This cover closes the underside of a folding quadcopter: 30,000 a year, dry weather. Origin on the ground, mid-body; x right as seen from the front, y aft, z up, mm.

- Hull seam z11, half-outline (0,−55.7) (16.3,−55.7) (19.7,−51.5) (20.9,−42) (20.9,46) (20,63), inset 0.33. Rear shoulders, half-outline (17,10.8) (30,20.5) (33.3,24.5) (33.3,41.3) (17,52.2), with skirts behind the arms down to z6.65. Hull bosses: (±15.3,−27.8,21), (±26.4,40.5,12); these and the rear arms' posts take 1.7×7 thread-forming screws from below. Driver access: (±11,57.3).
- Rear arms: Ø10.8 roots with Ø3.9 bores, hinges (±27.9,28.6), undersides z6.8, pressed down with 11 N; Ø3.6 posts from above end at z8.7. Arms fold 126° forward from 38° aft; Ø17.8 pods stop at (±30.4,−44.4).
- Detent leaves 27×3.5×0.4, 6.4 inboard of the hinges, push inboard with 14 N.
- Camera trunnions Ø4: y−50, z17.8; cheeks x±12.6 to ±13.7; bulkhead y−40.4; tilt-gear stop y−52.5, x−15.
- Battery tunnel z14.2; servo z14.7, y−36.
- Video board, 1.2 W: z11.1, 1.4×4 thread-forming screws (−7,−14), (7,12); card 11×1, right side, y−1, z9.75.
- Flow camera: z11.1, (4.3,29), the same screws y±8.8, looks down; Ø7 barrel to z6.3, lens to z5.3.

So many seats at fixed heights call for one moulding. I take ABS with a 1.1 mm wall, parted on the seam and stepping down at the rear shoulders, with 0.6° on ribs and bosses.

Under each rear arm the cover widens into a sole with its underside at z 3.4. A ring there carries the arm, and a 3.7 mm spigot centres it and meets the post. Ribs behind the detent leaf take its 14 N, and two lips clip it in. Small skids reach the ground, and a bumper on each side stops the folded pod.

At the nose, two saddles close the trunnion bearings from below with 0.05 mm of play, and a rib stops the tilt gear. Further ribs carry the battery tunnel and keep the servo up.

Bosses hold the video board and flow camera, which looks through a 5 mm hole in a local bulge. Seven slots a side let the video board's heat out. The card slot is 11.6 mm wide, with its sill level with the card socket's floor.

The model, in FreeCAD:

```python
"""Belly cover."""

import FreeCAD as App
import Part
from FreeCAD import Vector
from math import cos, radians, sin, tan


class Screw:
    def __init__(self, d, pilot, clear, well, boss):
        self.d, self.pilot, self.clear, self.well, self.boss = d, pilot, clear, well, boss


class Arm:
    def __init__(self, hinge, sweep, fold):
        self.hinge, self.sweep, self.fold = hinge, sweep, fold


WALL = 1.1  # shell wall
RIB = 1.1  # ribs and inner walls at their free edge
DRAFT = 0.6  # ribs, bosses and cores
PLAY = 0.1  # a side, between mouldings that fit or run
LEAD_IN = 0.3
SHELL_SCREW = Screw(1.7, 1.3, 1.9, 3.7, 3.7)
SMALL_SCREW = Screw(1.4, 1.1, 1.6, 3.1, 3.2)
SEAT = 1.2  # plastic under a screw's head
BELLY_Z = 7.2
LOW_SEAM = 11
TOP_SEAM = 36
TAIL_Y, WAIST = 63, 20.9
TRUNK_DRAFT = 0.75
TAIL = [(WAIST, 46, 20), (20, TAIL_Y, 2.5)]
CHEEK_Y = -55.7
TRUNK = [(0, CHEEK_Y, 0), (16.3, CHEEK_Y, 0.8), (19.7, -51.5, 1), (WAIST, -42, 3), *TAIL]
SHOULDER_X = 33.3
SHOULDER = [(17, 10.8, 0), (30, 20.5, 2), (SHOULDER_X, 24.5, 2), (SHOULDER_X, 41.3, 3), (17, 52.2, 0)]
SOLE_Z, SOLE_EDGE = 3.4, 5  # lower shoulder: underside, and top of its chamfer
SOLE_INNER = [(17.4, 8), (19.2, 4.7), (20.5, SOLE_Z)]
POCKET_X = 21.7  # inner wall of the rear arm's pocket
SKID_X, SKID_T, SKID_Y = 28.2, 1.3, (31.2, 37.4)
PAD_D, PAD_Z = 6.2, 2.3  # raised ring round the shoulder screw
BELLY_LEAN, CHEEK_Z, CHEEK_RAMP = 35, 8.3, (-44, -36)
KEEL = [(0, -35, 0), (9, -35, 3), (13, -29, 3), (13, 42, 3), (9, 48, 3)]
KEEL_Z, KEEL_LEAN = 6.5, 52
FLOW_AT, FLOW_Z, FLOW_D, FLOW_LEAN, FLOW_HOLE = (4.3, 29), 5, 10.6, 40, 5  # housing of the optical flow camera
VENT_X, VENT_Y, VENT_PITCH, VENT_COUNT, VENT = 15.1, -1, 3.6, 7, (2.8, 1.3)
CARD_Y, CARD_W, CARD_Z, CARD_SILL = -1, 11.6, 9.75, 19  # takes a microSD card, 15 x 11 x 1
PIP_AT, PIP_D, PIP_H = (16.6, -18), 1.5, 0.25  # two pips
TAIL_SCREW = (11, 57.3)
BELLY_SCREW, BELLY_SEAT = (15.3, -27.8), 21
SHOULDER_SCREW, SHOULDER_SEAT = (26.4, 40.5), 12
BELLY_TAB_Y = (-20, 53)
TAB_DOWN = 1.5
ARM_L = 73
RING_R, RING_WALL, RING_HUB = 5.4, 1.2, 6
POST_D, SPIGOT_H, END_PLAY = 3.6, 1.9, 0.15
WASHER_GAP = 0.5
POD_R = 8.9
PIN_D = 1.4
REAR = Arm((27.9, 28.6, 6.8), 38, -126)
DETENT_X, DETENT_L, DETENT_SPAN, DETENT_T, DETENT_H = 6.4, 27, 25, 0.4, 3.5  # DETENT_X: from the hinge to the leaf's near face
LIP_Y = 8
LIP_BITE = 0.1
TILT_Y, TILT_Z, TILT_RANGE, TILT_OVER = -50, 17.8, 90, 2  # its stops lie TILT_OVER beyond both ends
TRUNNION_D = 4
RECESS_X = 12.6
RECESS_Y = -40.4
TILT_PLAY = 0.05
MODULE_GEAR = 0.5
TEETH = 28
SECTOR_TEETH = 10
GEAR_W = 2
GEAR_X = -14.1
SERVO_Y = TILT_Y + MODULE_GEAR * TEETH
SERVO = (16, 6.2, 14.2)
SERVO_X = -12.35
BAY_FLOOR = 14.2
BAY_RIB_X = 14
BAY_RIB_Y = [(16, 20.5), (40, 52)]
VIDEO, VIDEO_Y, VIDEO_HOLES, MODULE_Z = (35, 32, 0.8), -1, [(-7, -13), (7, 13)], 11.1
FLOW_HOLES = 17.6


def slope(angle):
    return tan(radians(angle))


def pair(x, y):
    return [(x, y), (-x, y)]


def whole(half):
    """A closed outline from its right half, which starts on the middle line."""
    return [*half, *((-p[0], *p[1:]) for p in half[:0:-1])]


def rectangle(x0, x1, y0, y1, radius=0):
    return [(x0, y0, radius), (x1, y0, radius), (x1, y1, radius), (x0, y1, radius)]


def shifted(points, gaps):
    """The counter-clockwise outline with each side moved inward by its gap."""
    gaps = gaps if isinstance(gaps, list) else [gaps] * len(points)
    ways = [Vector(b[0] - a[0], b[1] - a[1], 0).normalize() for a, b in zip(points, [*points[1:], points[0]])]
    moved = []
    for k, (x, y, *radius) in enumerate(points):
        p, q, g, h = ways[k - 1], ways[k], gaps[k - 1], gaps[k]
        turn = p.cross(q).z
        move = (q * g - p * h) * (1 / turn) if abs(turn) > 1e-9 else Vector(-q.y, q.x, 0) * h
        r = max(radius[0] - min(g, h) * (1 if turn > 0 else -1), 0.3) if radius and radius[0] else 0
        moved.append((x + move.x, y + move.y, r))
    return moved


def outline(points, z=0):
    """A closed wire at height z through points (x, y, corner radius)."""
    spots, corners = [Vector(p[0], p[1], z) for p in points], []
    for k, p in enumerate(spots):
        a, b = (spots[k - 1] - p).normalize(), (spots[(k + 1) % len(spots)] - p).normalize()
        r, half = (*points[k], 0)[2], a.getAngle(b) / 2
        if cos(half) > 1e-6:
            if r:
                middle = p + (a + b).normalize() * (r / sin(half) - r)
                corners.append((p + a * (r / tan(half)), middle, p + b * (r / tan(half))))
            else:
                corners.append((p,))
    edges = []
    for corner, following in zip(corners, [*corners[1:], corners[0]]):
        if len(corner) == 3:
            edges.append(Part.Arc(*corner).toShape())
        edges.append(Part.LineSegment(corner[-1], following[0]).toShape())
    return Part.Wire(edges)


def polygon(points):
    """A flat face with these corners."""
    return Part.Face(Part.makePolygon([*points, points[0]]))


def ruled(wires):
    """A straight loft whose flat sides are true planes."""
    faces = []
    for f in Part.makeLoft(wires, True, True).Faces:
        if isinstance(f.Surface, Part.BSplineSurface) and f.Surface.isPlanar(1e-6):
            f = polygon([v.Point for v in f.OuterWire.OrderedVertexes])
        faces.append(f)
    return Part.Solid(Part.Shell(faces))


def faceted(points, levels, leans, inset=0):
    """The solid whose plan at levels[0] is given and whose sides lean inward from level to level.
    leans: one angle, a tuple with an angle for each stage, or a list of these for each side. inset gives the room behind a wall."""
    sides = [s if isinstance(s, tuple) else (s,) * (len(levels) - 1) for s in (leans if isinstance(leans, list) else [leans] * len(points))]
    walls, wires = inset if isinstance(inset, list) else [inset] * len(points), []
    for k, z in enumerate(levels):
        gaps = [sum(abs(levels[i + 1] - levels[i]) * slope(s[i]) for i in range(k)) + wall / cos(radians(s[max(k - 1, 0)])) for s, wall in zip(sides, walls)]
        wires.append(outline(shifted(points, gaps), z))
    return ruled(wires)


def along_y(points, y0, y1):
    """An outline in x and z, run from y0 to y1."""
    return polygon([Vector(p[0], y0, p[1]) for p in points]).extrude(Vector(0, y1 - y0, 0))


def along_x(points, x0, x1):
    """An outline in y and z, run from x0 to x1."""
    return polygon([Vector(x0, p[0], p[1]) for p in points]).extrude(Vector(x1 - x0, 0, 0))


def rib(x0, x1, y0, y1, root, tip, radius=0):
    """A drafted rib or pocket; the rectangle is its size at the tip."""
    return faceted(rectangle(min(x0, x1), max(x0, x1), y0, y1, radius), (tip, root), -DRAFT)


def turned(at, side):
    """The profile (radius, z) turned about the upright through at."""
    x, y = at[:2]
    return polygon([Vector(x + r, y, z) for r, z in side]).revolve(Vector(x, y, 0), Vector(0, 0, 1), 360)


def peg(at, root, tip, d, draft=DRAFT, lead=0):
    """A drafted boss, pin or hole of diameter d at its tip, where it may have a lead-in chamfer."""
    way, r = (1 if tip > root else -1), d / 2
    end = [(r, tip - way * lead), (r - lead, tip)] if lead else [(r, tip)]
    return turned(at, [(0, root), (r + abs(tip - root) * slope(draft), root), *end, (0, tip)])


def pilot(at, mouth, depth, screw):
    """The hole for a thread-forming screw, with its lead-in; depth is negative downward."""
    way, r, taper = (1 if depth > 0 else -1), screw.pilot / 2, abs(depth) * slope(DRAFT)
    return turned(at, [(0, mouth), (screw.d / 2, mouth), (r + taper / 3, mouth + way * LEAD_IN), (r - 2 * taper / 3, mouth + depth), (0, mouth + depth)])


def well(at, mouth, seat, screw):
    """The sunk room for a screw's head, and the clearance hole that leads on from its seat."""
    way = 1 if seat > mouth else -1
    r, end = screw.well / 2, seat + way * (SEAT + SPIGOT_H + 0.5)
    return turned(at, [(0, mouth), (r + abs(seat - mouth) * slope(DRAFT), mouth), (r, seat), (screw.clear / 2, seat), (screw.clear / 2, end), (0, end)])


def sides(*shapes):
    """Shapes of the right side, with their mirror images."""
    return [*shapes, *(s.mirror(Vector(0, 0, 0), Vector(1, 0, 0)) for s in shapes)]


def hinge_faces(arm):
    """Heights of the lower shell's ring and boss. The washer lies over a rear arm."""
    return [arm.hinge[2] - gap for gap in (0.02, 0.02)]


def detent_z(arm):
    return hinge_faces(arm)[0]


def detent_ribs(arm, across, along, root, tip):
    """A rib at each end of the leaf; across runs inboard from the hinge, along outward from the leaf's middle."""
    x, y, _ = arm.hinge
    return [rib(x - across[0], x - across[1], *sorted(y + s * t for t in along), root, tip) for s in (-1, 1)]


def detent_rests(arm, floor, long):
    """The leaf's ends lean on them."""
    back = DETENT_X + DETENT_T + 0.03
    return detent_ribs(arm, (back, back + 3), (DETENT_SPAN / 2, DETENT_SPAN / 2 + long), floor, detent_z(arm) + DETENT_H)


def hinge_ring(arm, root, face):
    """The ring on a shell that an arm's root bears on."""
    inner, outer, flare = RING_R - RING_WALL, RING_R - 0.2, abs(face - root) * slope(DRAFT)
    return turned(arm.hinge, [(inner - flare, root), (outer + flare, root), (outer, face), (inner, face)])


def hinge_seat(arm, floor):
    """What the lower shell gives a hinge: ring, boss, spigot and the detent's two lips."""
    (x, y, z), (ring, boss) = arm.hinge, hinge_faces(arm)
    lips = [peg((x - DETENT_X - LIP_BITE + PIN_D / 2, y + s * LIP_Y), floor, ring + DETENT_H, PIN_D, lead=LEAD_IN) for s in (-1, 1)]
    return [hinge_ring(arm, floor, ring), peg(arm.hinge, floor, boss, RING_HUB), peg(arm.hinge, z - 1, z + SPIGOT_H, POST_D + PLAY, lead=LEAD_IN), *lips]


def hinge_screw_z(arm):
    return arm.hinge[2] - WASHER_GAP - RIB


def low_seam():
    """The outline in which hull and belly cover meet."""
    return shifted(whole(TRUNK), (TOP_SEAM - LOW_SEAM) * slope(TRUNK_DRAFT))


SOLE_TOP = REAR.hinge[2] - END_PLAY


def pocket(inset):
    """The room above the right sole, in which the rear arm swings; with an inset, its inner wall too."""
    outside, top = 2 * SHOULDER_X, LOW_SEAM + 1
    wall = [(POCKET_X - inset, top), (POCKET_X - inset - 0.15, 0), (POCKET_X + 0.2, 0)] if inset else [(POCKET_X, top)]
    return along_y([*wall, (POCKET_X + 0.08, SOLE_TOP), (outside, SOLE_TOP), (outside, top)], 0, TAIL_Y)


def sole_skin(inset):
    """The lower rear shoulder on the right, with the wall that ties it to the belly."""
    (x0, z0), *_ = SOLE_INNER
    section = [*SOLE_INNER[1:], (SHOULDER_X + 3, SOLE_Z), (SHOULDER_X + 3, LOW_SEAM + 2), (x0 - 1.6, LOW_SEAM + 2), (x0 - 1.6, z0 + 2.9)]
    skin = faceted(SHOULDER, (LOW_SEAM, SOLE_EDGE, SOLE_Z - 1), [(1, 39)] * 4 + [(0, 0)], [1.15 * inset] * 4 + [0])
    skin = skin.common(along_y(shifted(section, [inset, inset, 0, 0, 0, inset]), 0, TAIL_Y))
    return skin.cut(pocket(inset))


def belly_skin(inset):
    (y0, y1), keel_top = CHEEK_RAMP, BELLY_Z + 0.3
    flow_top = BELLY_Z + 0.2 + inset
    skin = faceted(low_seam(), (LOW_SEAM, BELLY_Z + inset), BELLY_LEAN, inset)
    skin = skin.cut(along_x([(-60, 0), (y1 + 8, 0), (y1 + 8, 2 * BELLY_Z - CHEEK_Z + inset), (y0, CHEEK_Z + inset), (-60, CHEEK_Z + inset)], -25, 25))
    skin = skin.fuse([
        faceted(whole(KEEL), (keel_top + inset, KEEL_Z + inset), KEEL_LEAN, inset / 3),
        peg(FLOW_AT, flow_top, FLOW_Z + inset, FLOW_D - inset, FLOW_LEAN),
        *sides(sole_skin(inset)),
    ])
    return skin.removeSplitter()


PITCH_R, TOOTH_PITCH = MODULE_GEAR * TEETH / 2, 360 / TEETH
TOOTH_MIDDLES = [(k - SECTOR_TEETH / 2 + 0.75) * TOOTH_PITCH for k in range(SECTOR_TEETH)]


def tilt_stop(end):
    """The y of the face that the camera's sector meets with its first (0) or last (-1) tooth."""
    return TILT_Y - PITCH_R * sin(radians(abs(TOOTH_MIDDLES[end]) + TOOTH_PITCH / 4 + TILT_RANGE / 2 + TILT_OVER - 90))


SERVO_END = SERVO_X + SERVO[0]


def belly_wells():
    """The wells of the belly cover's screws."""
    return sides(well(REAR.hinge, SOLE_Z - 0.2, hinge_screw_z(REAR), SHELL_SCREW), well(SHOULDER_SCREW, PAD_Z - 1, SHOULDER_SEAT - SEAT, SHELL_SCREW),
                 well(BELLY_SCREW, KEEL_Z - 1, BELLY_SEAT - SEAT, SHELL_SCREW))


def video_screws():
    return [(x, VIDEO_Y + y) for x, y in VIDEO_HOLES]


def flow_screws():
    return [(FLOW_AT[0], FLOW_AT[1] + s * FLOW_HOLES / 2) for s in (-1, 1)]


def detent_gap():
    """The opening in the right pocket's inner wall that the detent stands in."""
    (x, y, _), end = REAR.hinge, DETENT_L / 2 + PLAY
    return rib(POCKET_X - 2 * WALL, x - DETENT_X + 0.6, y - end, y + end, LOW_SEAM + 1, detent_z(REAR))


def card_slot():
    """Its sill is level with the socket's floor, and falls away outside."""
    inside, outside = VIDEO[0] / 2 - 1, WAIST + 0.5
    section = [(inside, CARD_Z), (CARD_SILL, CARD_Z), (outside, CARD_Z - (outside - CARD_SILL) * slope(30)), (outside, LOW_SEAM), (inside, LOW_SEAM)]
    return along_y(section, CARD_Y - CARD_W / 2, CARD_Y + CARD_W / 2)


def camera_gap():
    return faceted(rectangle(-RECESS_X, RECESS_X, CHEEK_Y - 2, RECESS_Y), (LOW_SEAM, KEEL_Z), -DRAFT)


def vent(x, y, z, height):
    """An upright slot with round ends, long in x."""
    r = VENT[1] / 2
    h = VENT[0] / 2 - r
    a, b, c, d = Vector(x - h, y - r, z), Vector(x + h, y - r, z), Vector(x + h, y + r, z), Vector(x - h, y + r, z)
    edges = [
        Part.LineSegment(a, b).toShape(),
        Part.Arc(b, Vector(x + h + r, y, z), c).toShape(),
        Part.LineSegment(c, d).toShape(),
        Part.Arc(d, Vector(x - h - r, y, z), a).toShape(),
    ]
    return Part.Face(Part.Wire(edges)).extrude(Vector(0, 0, height))


cheek, floor = RECESS_X + RIB, BELLY_Z + WALL / 2
inner = WAIST - (TOP_SEAM - LOW_SEAM) * slope(TRUNK_DRAFT) - RIB - PLAY
mid_skin = belly_skin(WALL / 2)

walls = rib(-cheek, cheek, CHEEK_Y, RECESS_Y + RIB, KEEL_Z, LOW_SEAM).fuse([
    *sides(*(rib(inner - 1.4, WAIST, t - RIB / 2, t + RIB / 2, KEEL_Z, LOW_SEAM) for t in BELLY_TAB_Y)),
    *sides(*detent_rests(REAR, SOLE_Z, 3.2)),
    rib(GEAR_X - GEAR_W + 0.4, 0.2 - cheek, CHEEK_Y, tilt_stop(-1), KEEL_Z, LOW_SEAM),  # stops the camera when it looks ahead
])
walls = walls.common(mid_skin)

ring, *others = hinge_seat(REAR, SOLE_Z + 0.9)
seat = ring.fuse(others)  # it stays inside the sole's chamfer
seat = seat.common(faceted(SHOULDER, (LOW_SEAM, SOLE_EDGE + 0.7, SOLE_Z), (0, 39), -0.1))

half = TRUNNION_D / 2  # the lower halves of the camera's bearings
bearings = Part.Compound(sides(rib(RECESS_X + 0.06, cheek - 0.06, TILT_Y - half, TILT_Y + half, LOW_SEAM, TILT_Z - half + 0.3)))
bearings = bearings.cut(Part.makeCylinder(half + TILT_PLAY, 2 * cheek + 2, Vector(-cheek - 1, TILT_Y, TILT_Z), Vector(1, 0, 0)))
tabs = []
for t, x in zip(BELLY_TAB_Y, (inner, inner - 0.45)):  # tabs that enter the hull
    tabs += sides(along_y([(inner - 1.4, LOW_SEAM), (x, LOW_SEAM), (x, LOW_SEAM + 0.8), (x - 0.3, LOW_SEAM + TAB_DOWN), (inner - 1.4, LOW_SEAM + TAB_DOWN)], t - RIB / 2, t + RIB / 2))
fittings = bearings.fuse([
    faceted(rectangle(GEAR_X - GEAR_W + 0.4, GEAR_X, tilt_stop(-1) - RIB, tilt_stop(-1)), (LOW_SEAM, LOW_SEAM + 1.2), DRAFT),
    *tabs,
    rib(SERVO_X + 3, SERVO_END - 3, SERVO_Y - RIB / 2, SERVO_Y + RIB / 2, floor + 0.1, TILT_Z - SERVO[1] / 2 - 0.05),  # keeps the servo in its pocket
    *sides(*(rib(BAY_RIB_X, BAY_RIB_X + RIB, y0, y1, floor, BAY_FLOOR) for y0, y1 in BAY_RIB_Y)),  # carry the battery tunnel
    *sides(seat),
    *sides(peg(SHOULDER_SCREW, SOLE_Z + WALL / 2, SHOULDER_SEAT, SHELL_SCREW.well + 2 * RIB), peg(BELLY_SCREW, floor + 0.4, BELLY_SEAT, SHELL_SCREW.well + 2 * RIB)),
    *(peg(at, KEEL_Z + WALL / 2, MODULE_Z, SMALL_SCREW.boss) for at in video_screws() + flow_screws()),
])

skid = faceted(rectangle(SKID_X - SKID_T / 2, SKID_X + SKID_T / 2, SKID_Y[0] + 1.2, SKID_Y[1]), (0, SOLE_Z + 0.2), [-18, -3, -3, -3])
skid = skid.fuse(peg(SHOULDER_SCREW, SOLE_Z + 0.3, PAD_Z, PAD_D - 0.4, 10))

# the folded rear arm's pod comes to rest on the bumper
pod = Vector(*REAR.hinge) + App.Rotation(Vector(0, 0, 1), REAR.sweep + REAR.fold).multVec(Vector(ARM_L, 0, 0))
bumper = faceted(rectangle(WAIST - 4, pod.x - POD_R + 0.06, pod.y - 0.7, pod.y + 0.7), (LOW_SEAM, CHEEK_Z + 0.2), [DRAFT, 15, DRAFT, DRAFT])
bumper = bumper.cut(mid_skin)

low, height = FLOW_Z - 1, BELLY_Z + WALL - FLOW_Z + 1.5
openings = [Part.makeCylinder(FLOW_HOLE / 2, height, Vector(*FLOW_AT, low))]
for x, y in pair(*TAIL_SCREW):
    openings.append(Part.makeCylinder(SHELL_SCREW.well / 2 + 0.2, height, Vector(x, y, low)))  # the driver's way to the top shell's tail screws
for x, y in pair(VENT_X, VENT_Y):
    for k in range(VENT_COUNT):
        openings.append(vent(x, y + (k - (VENT_COUNT - 1) / 2) * VENT_PITCH, low, height))

cover = belly_skin(0).cut([belly_skin(WALL), *sides(detent_gap()), card_slot()])
cover = cover.fuse([walls, fittings, *sides(skid, bumper, peg(PIP_AT, BELLY_Z + 0.1, BELLY_Z - PIP_H, PIP_D - 0.4, 40))])
cover = cover.cut([camera_gap(), *belly_wells(), *(pilot(at, MODULE_Z, -3.7, SMALL_SCREW) for at in video_screws() + flow_screws())])
cover = cover.cut(openings)

result = cover.removeSplitter()
Part.show(result)
```
